- One of two springy contacts through which a robotic mower takes 29 V and 1.3 A from its dock.
- Datum: an M4 screw, level and pointing rearward, in the back wall of the charging port. The contact sits on a brass insert there.
- It must cover a sealing ring 7.5 mm across round the screw.
- Two ribs end 6.1 mm above the screw's axis and can stop it from turning.
- The dock's nozzle comes from the front. Its flank stands 9 mm inward of the screw, is 15 mm high, and may be 5 mm too high or low. Contact is wanted about 30 mm ahead of the wall.
- Room: 8 mm outward of the screw, 13 mm above and below.
- About 10,000 dockings in rain and dust; a push of 3 to 5 N keeps the touch sound.
- 60,000 a year.

A single bent strip can be foot, spring and contact at once. It is phosphor bronze, 12 x 0.5 mm, stamped and formed in a progressive die, then nickel-plated against the weather.

The foot lies flat over the sealing ring. Its upper edge is 6 mm above the screw, 0.1 mm under the ribs, so tightening can't twist it. From there the strip runs forward and leans inward to a crest 12 mm from the screw, 31 mm ahead of the wall. The nozzle's flank is at 9 mm and pushes it back by 3 mm.

The strip bends as a cantilever 31 mm long, and the 3 mm of foot between the screw's 8 mm head and the bend give way with it. Together they give 3 x 110,000 x 0.125 / (31³ + 3 x 3 x 31²) = 1.07 N/mm, so about 3.2 N: enough, but near the low end of the 3 to 5 N. The stress at the root is 3.2 N x 31 mm / 0.5 mm³ = 200 MPa, which hard bronze strip bears.

The tip turns outward to 5 mm from the screw and catches a nozzle that arrives almost 4 mm off centre. With the nozzle 5 mm too high, 8.5 mm of the width still touches.

The part in FreeCAD (millimetres):

```python
"""Charging contact."""

import math
import FreeCAD as App
import Part
from FreeCAD import Vector

CONTACT_PATH, CONTACT_W, CONTACT_T = [(6, 0), (-7, 0), (-7, -14), (-12, -31), (-5, -43)], 12, 0.5


def strip(path, width, thick, radius):
    """A bent strip: its middle line in x and y, its width along z."""
    path = [Vector(x, y, -width / 2) for x, y in path]
    middle = radius + thick / 2

    def side(way):
        u = (path[1] - path[0]).normalize()
        start = path[0] + Vector(u.y, -u.x, 0) * (way * thick / 2)
        edges = []
        for a, p, b in zip(path, path[1:], path[2:]):
            u, v = (p - a).normalize(), (b - p).normalize()
            turn = u.getAngle(v)
            reach = middle * math.tan(turn / 2)
            centre = p + (v - u).normalize() * (middle / math.cos(turn / 2))
            r = radius + thick * (way * u.cross(v).z > 0)
            first, mid, last = [centre + (q - centre).normalize() * r for q in (p - u * reach, p, p + v * reach)]
            edges.append(Part.LineSegment(start, first).toShape())
            edges.append(Part.Arc(first, mid, last).toShape())
            start = last
        v = (path[-1] - path[-2]).normalize()
        end = path[-1] + Vector(v.y, -v.x, 0) * (way * thick / 2)
        edges.append(Part.LineSegment(start, end).toShape())
        return edges

    right, left = side(1), side(-1)
    head = Part.LineSegment(left[0].Vertexes[0].Point, right[0].Vertexes[0].Point).toShape()
    tail = Part.LineSegment(right[-1].Vertexes[-1].Point, left[-1].Vertexes[-1].Point).toShape()
    outline = Part.Wire(right + [tail] + left[::-1] + [head])
    return Part.Face(outline).extrude(Vector(0, 0, width))


contact = strip([(x, y - CONTACT_T / 2) for x, y in CONTACT_PATH], CONTACT_W, CONTACT_T, 1.5)
contact = contact.cut(Part.makeCylinder(2.15, 4, Vector(0, -2, 0), Vector(0, 1, 0)))

result = contact
Part.show(result)
```
